- Job: cover the open top of the cable pipe in a robot's turret, and close round the two cable bundles that leave it.
- Datum: the turret's boss face, z = 0, on the pipe's axis.
- The boss has a 120 mm bore, free for 8 mm below the face; a shaft seal fills it below that. The face is 160 mm across, but on the +y side a motor's raised pad cuts it off 74 mm from the axis.
- The pipe is 100 mm outside and ends at z = 7. It stands still while the turret and the cover turn ±180° round it.
- Bundles: 30 mm at (0, -16) and 8 mm at (24, 20), both upright. They twist as the turret turns. They are threaded down through the cover, with bare contacts, once it is in.
- Dust, water splashes and some grease.
- It must go in and come out by hand.
- 3,000 a year.

The cover has to seal on a plain bore, give with twisting cables and stand grease, so I mould it in NBR. An 8 mm skirt, 122 mm across, presses into the 120 mm bore. A 132 mm flange stops it on the boss face.

Above that a cap rises to 18 mm with walls a little over 3 mm. Its ceiling is 8 mm above the pipe's end, and with the skirt squeezed into its bore the sides stay more than 3 mm off the pipe, so nothing rubs as the turret turns.

Two sleeves, bored 28 and 7 mm, stand 8 mm up round the bundles. They thin from 3 mm to 1.6 mm at the lip, which lets them follow the cables. That taper also releases them from the mould. The two plates part under the flange, so the cap and sleeves lie in one plate and the skirt in the other.

Moulded NBR of the skirt's size comes out up to about 0.7 mm over or under, so a 120.6 mm skirt could end up 0.1 mm smaller than its bore. At 122 mm it is always at least 1.3 mm larger. Sleeves bored to the bundles' own size wouldn't squeeze them at all, so these are bored 2 and 1 mm smaller. A little silicone grease helps the bundles through and lets them turn in the sleeves. It goes on only once the bare contacts are through, as it would insulate them.

The part in build123d (millimetres):

```python
"""Pipe boot. Pressed in over the pipe's seal."""

from math import acos, atan2, cos, pi, radians, sin, tan
from build123d import *

WORLD = Location()
PIPE_SEAL = (100, 120, 12)
BOOT_SKIRT, BOOT_HEIGHT, BOOT_WALL, BOOT_NECK = 8, 18, 3, 8  # the boot covers the cable pipe, and turns with the turret
BOOT_SLEEVES = {"Arm": (0, -16, 28), "Dress pack": (24, 20, 7)}  # place and bore, which squeezes bundles of 30 and 8


def up(z, turn=0):
    return Pos(0, 0, z) * Rot(0, 0, turn)


def belt(circles, inset=0):
    """The face inside a belt laid round the circles, drawn in by inset."""
    discs = [(Vector(x, y), r - inset) for x, y, r in circles]
    if len(discs) == 1:
        return Face(Wire.make_circle(discs[0][1], Plane(discs[0][0])))
    pairs = list(zip(discs, discs[1:] + discs[:1]))
    normals = [atan2((b - a).Y, (b - a).X) - acos((ra - rb) / (b - a).length) for (a, ra), (b, rb) in pairs]
    edges = []
    for k, ((a, ra), (b, rb)) in enumerate(pairs):
        sweep = (normals[k] - normals[k - 1]) % (2 * pi) - (2 * pi if ra < 0 else 0)
        ways = [Vector(cos(t), sin(t)) for t in (normals[k - 1], normals[k - 1] + sweep / 2, normals[k])]
        edges += [Edge.make_three_point_arc(*(a + way * ra for way in ways)), Edge.make_line(a + ways[2] * ra, b + ways[2] * rb)]
    return Face(Wire(edges))


def slab(place, circles, height, draft=1.5, edge=0, foot=0, inset=0):
    """A belt's outline raised from a place with draft; its top edge and its foot may be rounded."""
    with BuildPart() as part:
        if draft:
            loft([belt(circles, inset), up(height) * belt(circles, inset + height * tan(radians(draft)))], ruled=True)
        else:
            extrude(belt(circles, inset), height, dir=(0, 0, 1))
        for radius, end in ((edge, -1), (foot, 0)):
            if radius:
                fillet(part.faces().sort_by(Axis.Z)[end].edges(), radius)
    return place * part.part


def blended(points):
    """A polygon of (x, y) or (x, y, corner radius)."""
    with BuildSketch() as sketch:
        with BuildLine():
            Polyline([point[:2] for point in points], close=True)
        make_face()
        for x, y, radius in (point for point in points if len(point) == 3):
            fillet(sketch.vertices().sort_by_distance((x, y, 0))[0], radius)
    return sketch.sketch


def spun(points, place=WORLD):
    """A polygon of (radius, z) turned about z."""
    with BuildPart() as part:
        revolve(Plane.XZ * blended(points), Axis.Z)
    return place * part.part


def rod(d, start, end, place=WORLD):
    return place * Solid.make_cylinder(d / 2, abs(end - start), Plane.XY.offset(min(start, end)))


def cut(*tools):
    add(list(tools), mode=Mode.SUBTRACT)


def boot_skin():
    """The skirt is 2 larger than its bore, so that it is tight even when the rubber comes out small."""
    r = PIPE_SEAL[1] / 2
    with BuildPart() as part:
        add(spun([(0, -BOOT_SKIRT), (r - 1, -BOOT_SKIRT), (r + 1, 2 - BOOT_SKIRT), (r + 1, 0), (r + 6, 0), (r + 6, BOOT_WALL, 2), (r - 2, BOOT_WALL, 1), (r - 3, BOOT_HEIGHT, 6), (0, BOOT_HEIGHT)]))
        add([slab(up(BOOT_HEIGHT), [(x, y, bore / 2 + BOOT_WALL)], BOOT_NECK, 10) for x, y, bore in BOOT_SLEEVES.values()])
    return part.part


r = PIPE_SEAL[1] / 2 - 2 - BOOT_WALL
with BuildPart() as part:
    add(boot_skin())
    cut(spun([(0, -BOOT_SKIRT), (r, -BOOT_SKIRT), (r - 1, BOOT_HEIGHT - BOOT_WALL, 3), (0, BOOT_HEIGHT - BOOT_WALL)]))
    cut(*(rod(bore, 0, BOOT_HEIGHT + BOOT_NECK, Pos(x, y)) for x, y, bore in BOOT_SLEEVES.values()))

result = part.part
```
